An inductive sensor measures how far a gripper's cup carriers have opened. It rides along with one carrier; this target stands still on the deck. Places are measured from the middle of the deck, x across and y along the carriers' travel.

- Sensor face: upright, at x = 123, from 5 to 44 mm above the deck. It slides 201 mm along y.
- Target: at x = 120, for a 3 mm gap, centred on y = 80, and as high as the face.
- Deck: 3 mm aluminium, free between x = 52 and the target.
- No load in use, but a knock while cables are fitted must not change the gap.
- The sensor needs a magnetic steel target; the head around it is mostly aluminium.
- One per gripper, 12 a year.

The sensor calls for magnetic steel, so the flag is 3 mm S355, laser-cut, bent and blackened against rust. Stainless 304 is barely magnetic, and an inductive sensor sees it only from nearer, typically at about 0.7 of the distance for mild steel.

The upright face is 18 mm wide and 50 mm high. Its bends have an outside radius of 6 mm, so it is flat from 6 to 44 mm, right up to the top of the sensor's face. With a height of 46 mm it would be flat only up to 40 mm, and over the top 4 mm of the sensor's face the gap would grow from 3 to 4.5 mm. At the bottom the sensor's face reaches 1 mm into the lower bend, where the gap grows by less than 0.1 mm. Its foot runs 52 mm inward over the free part of the deck and has two 4.5 mm holes, 22 mm apart in line with the gap. A knock towards the sensor then has to lever the whole foot up. The face itself is 18 x 3 mm where it meets the foot, and it springs back from up to about 200 N at its top edge (355 N/mm² x 27 mm³ / 48.5 mm). That is the weight of 20 kg, more than a hand gives it while fitting cables.

The top edge is turned back by 14 mm, away from the sensor. This doesn't stiffen the face against a knock, which bends it near the foot, but it leaves a rounded bend where cables and hands pass. With the second bend the flag is a simple channel, open to one side.

CAD program (CadQuery, mm):

```python
"""Flag. x is as in the brief and z = 0 is the top of the deck, but y = 0 is the flag's middle, the brief's y = 80."""

import cadquery as cq

CLEAR = {3: 3.4, 4: 4.5, 5: 5.5, 6: 6.6, 8: 9, 10: 11}
FLAG_X = 120
FLAG_WIDE = 18
FLAG_HIGH = 50  # the upper bend starts 6 lower, level with the top of the sensor's face
FLAG_SCREWS = (76, 98)
POST_T = 3  # thickness of the sheet

# The section of a bent sheet; the inside radius is one thickness.
inside = POST_T
outside = 2 * POST_T

part = (
    cq.Workplane("XZ")
    .moveTo(FLAG_SCREWS[0] - 8, 0)
    .lineTo(FLAG_X - outside, 0)
    .tangentArcPoint((outside, outside))
    .lineTo(FLAG_X, FLAG_HIGH - outside)
    .tangentArcPoint((-outside, outside))
    .lineTo(FLAG_X - 14, FLAG_HIGH)
    .lineTo(FLAG_X - 14, FLAG_HIGH - POST_T)
    .lineTo(FLAG_X - POST_T - inside, FLAG_HIGH - POST_T)
    .tangentArcPoint((inside, -inside))
    .lineTo(FLAG_X - POST_T, POST_T + inside)
    .tangentArcPoint((-inside, -inside))
    .lineTo(FLAG_SCREWS[0] - 8, POST_T)
    .close()
    .extrude(FLAG_WIDE / 2, both=True)
)

holes = (
    cq.Workplane("XY")
    .pushPoints([(x, 0) for x in FLAG_SCREWS])
    .circle(CLEAR[4] / 2)
    .extrude(POST_T)
)

result = part.cut(holes)
```
